- Clamps a rubber curtain to the end of a mower's cutting deck, so that stones and grass can't tear it off its screws.
- The curtain is 3 mm thick and 554 mm long. Its top 30 mm is uncut and lies on a steel flange of the same height; below that it is slit into fingers that must swing freely.
- Five M5 × 16 screws, 129 mm apart about the middle and 11 mm below the top edge, go through strip, rubber and 3 mm flange into lock nuts.
- Exposed to stones, wet grass and mud.
- Needed: 1,200 a year.

Rubber held by screw heads alone tears at its holes, so the clamp has to press along the whole length. The screws are 129 mm apart, and the strip must not bow between them. I make it 3 mm S235, which is stiff beside the soft rubber and leaves 7 mm of the 16 mm screw for the nut.

It is 554 × 30 mm, the full uncut band of the curtain. The lower edge lies where the slits begin, so the fingers bend there and not at the screws. The ends reach 19 mm past the outer screws, which keeps the curtain's corners down.

Five 5.5 mm holes and 2 mm corner radii complete it. It is a flat laser blank with nothing to fold, powder coated against the wet.

The model, in build123d:

```python
"""Flap strip."""

from build123d import *

DECK_T = 3
DECK_HALF = 277
STRIP_H, FLAP_SCREW_STEP, FLAP_SCREW_DOWN = 30, 129, 11
FLAP_SCREWS = [k * FLAP_SCREW_STEP for k in range(-2, 3)]
CLEAR = {3: 3.4, 4: 4.5, 5: 5.5, 6: 6.6, 8: 9, 10: 11}  # ISO 273

with BuildPart() as strip:
    with BuildSketch():
        RectangleRounded(2 * DECK_HALF, STRIP_H, 2, align=(Align.CENTER, Align.MAX))
    extrude(amount=DECK_T)
    with Locations(*[(x, -FLAP_SCREW_DOWN) for x in FLAP_SCREWS]):
        Hole(CLEAR[5] / 2)

result = strip.part
```
